This lever sets and releases the suction of a small bench vise with one hand. The datum is its pivot, a 4 mm pin whose head and clip are 24.9 mm apart.

It stands astride a round post, 17.2 mm across at the pin and tapering upward by 1 degree a side; the post should stop it when raised. Raised, it bears on a flat deck 4.6 mm below the pin. Pressed through 60 degrees, it lifts the pin 3 mm and rests in two seats of 2.5 mm radius, centred 1.3 mm in front of the pin and 6.4 below. A 25 degree ramp leads down into them. The tracks lie 8.7 to 13.1 mm from the middle.

The dome's edge is about 21.5 mm below the locked pin, 34 mm out in front, and a fingertip must fit between. Pin load 210 N; users may press with 50 N, though 40 should do. We need 50,000 a year.

Legs, cams and a thumb paddle in one piece call for injection moulding. PA6-GF30 is stiff enough for the cams, and two slides form them and the pin holes.

The toes have the seats' 2.5 mm radius. Raised, their centres are 6.2 mm in front of the pin and 2.1 below, which a 60 degree turn carries to the seats. A second flat on each cam then lies on the ramp.

The lever is 24.5 mm wide, 0.4 less than the pin's grip. The legs are about 3 mm thick at the pin and clear the post by 0.6 mm a side. At 105 N a leg, the pin bears on them with about 9 MPa.

The paddle is 23 mm long and 2.5 thick, and its tip is 37 mm from the pin for leverage. Raised, it slopes up at 27 degrees, so that it still leaves 8 mm for a finger when locked. A hollow at its root meets the post as the stop. Four low ribs give grip.

The model, in CadQuery:

```python
"""Cam lever."""

from math import cos, radians, sin, tan
import cadquery as cq

DRAFT = 1  # degrees, on the legs' inner faces
CORE_DRAFT = 3  # degrees, on the paddle's outer edge
LEAN = tan(radians(DRAFT))
POST_R = 8.7
TRACK_SLOPE = 25
CAM_LOW, TOE_Y, TOE_R = 4.6, -6.2, 2.5
SWING = 60
TOE = cq.Vector(TOE_Y, TOE_R - CAM_LOW)  # the toe's centre, seen along the pin
NOSE_Z, NOSE_R, NOTCH = 1.2, 1.2, (-6, 4)
LEVER_W, LEVER_GAP = 24.5, 18.2
PADDLE_SLOPE, PADDLE_L, PADDLE_R, PADDLE_T = 27, 23, 11.5, 2.5
PADDLE = cq.Plane(  # the paddle's top, at its root
    origin=(0, -7, 15),
    xDir=(1, 0, 0),
    normal=(0, sin(radians(PADDLE_SLOPE)), cos(radians(PADDLE_SLOPE))),
)
UNDERSIDE = cq.Plane(PADDLE.toWorldCoords((0, 0, -PADDLE_T)), PADDLE.xDir, PADDLE.zDir)
LEG_L, ARCH_R, HEEL_R, HEEL_Z = 2, 2.5, 4.5, 2
HOLLOW, PADDLE_EDGE_R = 1.6, 0.9
RIBS, RIB_FROM, RIB_PITCH, RIB_L, RIB_R, RIB_H = 4, 9, 2.5, 16, 0.7, 0.4
PIN_HOLE = 4.2


def outline(*corners):
    """A polygon through (u, v) or, where the corner is rounded, (u, v, radius)."""
    points = [c[:2] for c in corners]
    shape = cq.Sketch().polygon(points + points[:1])
    for u, v, *radius in corners:
        if radius:
            corner = cq.selectors.NearestToPointSelector((u, v, 0))
            shape = shape.reset().vertices(corner).fillet(radius[0])
    return shape.reset()


def symmetric(*half):
    """An outline from the corners of its right half, listed upward."""
    return outline(*half, *[(-u, *rest) for u, *rest in reversed(half)])


def lever_arch():
    """The room between the lever's legs."""
    section = cq.Plane(UNDERSIDE.origin, UNDERSIDE.xDir, UNDERSIDE.yDir * -1)
    arch = (
        cq.Workplane(section)
        .placeSketch(symmetric((LEVER_GAP / 2 + PADDLE_L * LEAN, -PADDLE_L), (LEVER_GAP / 2, 0, ARCH_R)))
        .extrude(PADDLE_L, both=True)
    )
    hollow = cq.Solid.makeCone(  # hollow for the post, which stops the raised lever
        POST_R + 0.1,
        POST_R - 0.1,
        3 * PADDLE_T,
        UNDERSIDE.toWorldCoords((0, POST_R - HOLLOW, -1.5 * PADDLE_T)),
        UNDERSIDE.zDir,
    )
    return arch.union(cq.Workplane(obj=hollow))


def on_high_flat(z, radius):  # locked, this flat lies on the track's ramp
    angle = radians(SWING + TRACK_SLOPE)
    return (TOE_Y - (TOE_R + (z - TOE.y) * cos(angle)) / sin(angle), z, radius)


def on_paddle(along, under, *radius):
    point = PADDLE.toWorldCoords((0, -along, -under))
    return (point.y, point.z, *radius)


# side view: heel, paddle, notch, high flat, toe
side = outline(
    (CAM_LOW, -CAM_LOW, HEEL_R), (CAM_LOW, HEEL_Z, HEEL_R),
    on_paddle(0, 0, 3), on_paddle(PADDLE_L + 1, 0), on_paddle(PADDLE_L + 1, PADDLE_T), on_paddle(LEG_L, PADDLE_T, 1.2),
    (*NOTCH, 0.8), on_high_flat(NOSE_Z, NOSE_R), on_high_flat(-CAM_LOW, TOE_R),
)
lever = cq.Workplane("YZ").placeSketch(side).extrude(LEVER_W / 2, both=True)

# top view, drafted above the paddle's underside
plan = symmetric((LEVER_W / 2, -PADDLE_L, PADDLE_R), (LEVER_W / 2, PADDLE_L))
paddle_tip = PADDLE.toWorldCoords((0, -PADDLE_L, 0)).toTuple()
top = (
    cq.Workplane(UNDERSIDE)
    .placeSketch(plan)
    .extrude(PADDLE_T, taper=CORE_DRAFT)
    .edges(cq.selectors.NearestToPointSelector(paddle_tip))
    .fillet(PADDLE_EDGE_R)
)
below = cq.Workplane(UNDERSIDE).placeSketch(plan).extrude(-PADDLE_L)
lever = lever.intersect(top.union(below)).cut(lever_arch())

# grip ribs
ribs = (
    cq.Workplane("YZ")
    .pushPoints([on_paddle(RIB_FROM + k * RIB_PITCH, RIB_R - RIB_H) for k in range(RIBS)])
    .circle(RIB_R)
    .extrude(RIB_L / 2, both=True)
)
pin_hole = cq.Workplane("YZ").circle(PIN_HOLE / 2).extrude(LEVER_W, both=True)

result = lever.union(ribs).cut(pin_hole)
```
